Background: a circuit board in a car-charging lead takes its mains and earth wires on screw terminals. This part is the metal terminal that is soldered into the board.

Requirements:
- Ring lug: palm 6 mm wide, 0.8 mm thick, hole 3.2 mm. Its underside lies 7 mm above the board.
- M3 x 5 screw with a 0.5 mm spring washer, driven from above.
- Board: 1.6 mm thick, with two plated holes of 3.7 mm, 14.7 mm apart, the lug's hole midway.
- 10 A for hours, up to the 13 A of the fuse.
- Room on the board: 20 x 11 mm, which keeps the distance to other conductors.
- Tightening must not twist the solder joints loose.
- Closed box, -25 to +40 C outside.
- 180,000 a year.

At this number I want one stamping with no separate nut. It is a bridge of 1.9 mm brass, 9 mm wide, with a leg at each end, made in a progressive die and tinned so that it solders and stays bright under the lug.

The screw reaches 3.7 mm below the lug's underside. Plain sheet would give M3 fewer than four turns, so the hole is drawn down into a collar. The collar is 4.2 mm across and 0.6 mm high. Round a 2.5 mm tapping hole it takes 5.4 mm3 of brass, and a pierced hole of 1.6 mm feeds it with 5.5 mm3. A collar 4.9 mm across and 1.3 mm high can't be drawn: it takes 18 mm3, and the hole gives 9 mm3 at most. The thread is 2.5 mm long, five turns. At 0.5 Nm the screw pulls about 0.8 kN, which shears those turns at some 70 N/mm2, and brass bears over 200. The screw's end stays 3.3 mm above the board.

Both legs narrow from 9 mm to pins of 2.8 mm, and the shoulders stand on the board and set the 7 mm height. A pin's diagonal is 3.4 mm, so it drops into the 3.7 mm hole and shows 1.4 mm below for the solder. One pin alone would carry 13 A at 13 / (2.8 x 1.9) = 2.4 A/mm2. Two pins 14.7 mm apart hold the tightening torque.

The part in OpenSCAD (millimetres):

```openscad
// Terminal.

$fn = 96;

TERMINAL = [4.5, 6.2];  // half of the flat, leg
TERMINAL_T = 1.9;
TERMINAL_W = 9;
TERMINAL_H = 7;
TERMINAL_PIN = 2.8;  // wide
TERMINAL_M = 3;
TERMINAL_COLLAR = [4.2, 0.6];  // across, high; drawn from a pierced hole of 1.6
eps = 0.01;

function bend_radius(t) = max(t, 1.4);

// Arch with corners of radius r about the centres of the bends, its legs longer by extra.
module arch(legs, t, r, extra = 0) {
    hull() {
        for (s = [-1, 1])
            translate([s * legs[0], -bend_radius(t)]) circle(r);
        translate([-legs[0] - r, -bend_radius(t) - legs[1] - extra])
            square([2 * (legs[0] + r), legs[1] + extra]);
    }
}

// Section of a strip that is folded down at both sides, underside at 0.
module folded(legs, t) {
    difference() {
        arch(legs, t, bend_radius(t) + t);
        arch(legs, t, bend_radius(t), eps);
    }
}

difference() {
    union() {
        difference() {
            rotate([90, 0, 0])
                linear_extrude(TERMINAL_W, center = true)
                    folded(TERMINAL, TERMINAL_T);
            for (s = [-1, 1])
                translate([-10, s * (TERMINAL_W + TERMINAL_PIN) / 2 - TERMINAL_W / 2, -20])
                    cube([20, TERMINAL_W, 20 + TERMINAL_T - TERMINAL_H]);
        }
        translate([0, 0, -TERMINAL_COLLAR[1]])
            cylinder(d = TERMINAL_COLLAR[0], h = TERMINAL_COLLAR[1] + TERMINAL_T / 2);
    }
    // tapped
    translate([0, 0, -2])
        cylinder(d = TERMINAL_M, h = 2 + TERMINAL_T + eps);
}
```
